- Stops a slack wire rope from jumping off the top of a mast's pulley. One per mast, 20 a year.
- Datum: the pulley's axis.
- The pulley is 106 mm across its rim and 14 mm wide, and carries a 3 mm rope.
- A square mast tube, 65 mm wide, has its flat face 45.5 mm behind the axis. The pulley's rim reaches 7.5 mm into the tube through an upright slot, 16 mm wide, whose top is 38 mm above the axis. Inside, the mast's sliding tube always stands 1 mm off the rim.
- Two 4 mm steel side plates hold the pulley and winch. They are 65 mm apart inside, and their top edge is 60 mm above the datum from there outward. Towards the tube it slopes down.
- The rope climbs inside the tube, passes over the pulley and leaves it on the far side, 15° below level. On that side two 6 mm pins between the side plates, 40° above level and 5° below, stand 1 mm off the rim.
- The rope only touches this part when slack. The side plates need tying together near the top.
- Always outdoors; the whole mast is galvanised.

A rope can't leave the groove if the gap above the rim is smaller than the rope. The hood's underside is 54 mm above the axis, 1 mm over the rim, and a 3 mm rope won't pass.

A flat plate keeps the gap under 3 mm only for 15° to each side of the crown; at its outer end the gap is 8.8 mm, and at the tube 17.6 mm. It is enough only because the sliding tube and the slot's sides, each 1 mm off the pulley, guard the rope on one side and the two pins on the other, so the mast mustn't be used without the pins. The plate is 65 mm wide to fill the space between the side plates, and 75.5 mm long, from the tube's face to 30 mm past the axis. Welded to the tube and both plates, it also ties the plates together.

It is 4 mm thick like them, so from the axis outward its top lies 2 mm below their edge. It is laser-cut from S235 and galvanised after welding.

The part in FreeCAD (millimetres):

```python
"""Pulley hood.

The origin is on its underside, in the middle of the edge at the tube's face: 45.5 behind the pulley's axis and 54 above it. y points away from the tube, and z up.
"""

import FreeCAD as App
import Part
from FreeCAD import Vector

LENGTH = 2350
TUBE = 50
MID = TUBE / 2
REAR = LENGTH - TUBE
MAST = 65
PAD_T = 15
OUTER_Y, SLIDER_SHIFT = REAR - PAD_T - MAST / 2, 1  # the mast's inner, sliding tube runs a little off centre, which makes room for the pulley's rim
MAST_Y = OUTER_Y - SLIDER_SHIFT
ROPE_Y = MAST_Y + MID + 4
PULLEY_D = 100
HOOD_REACH = 30
PULLEY_Y = ROPE_Y + PULLEY_D / 2
CHEEK_T = 4

length = PULLEY_Y + HOOD_REACH - OUTER_Y - MAST / 2

result = Part.makeBox(MAST, length, CHEEK_T, Vector(-MAST / 2, 0, 0))
Part.show(result)
```
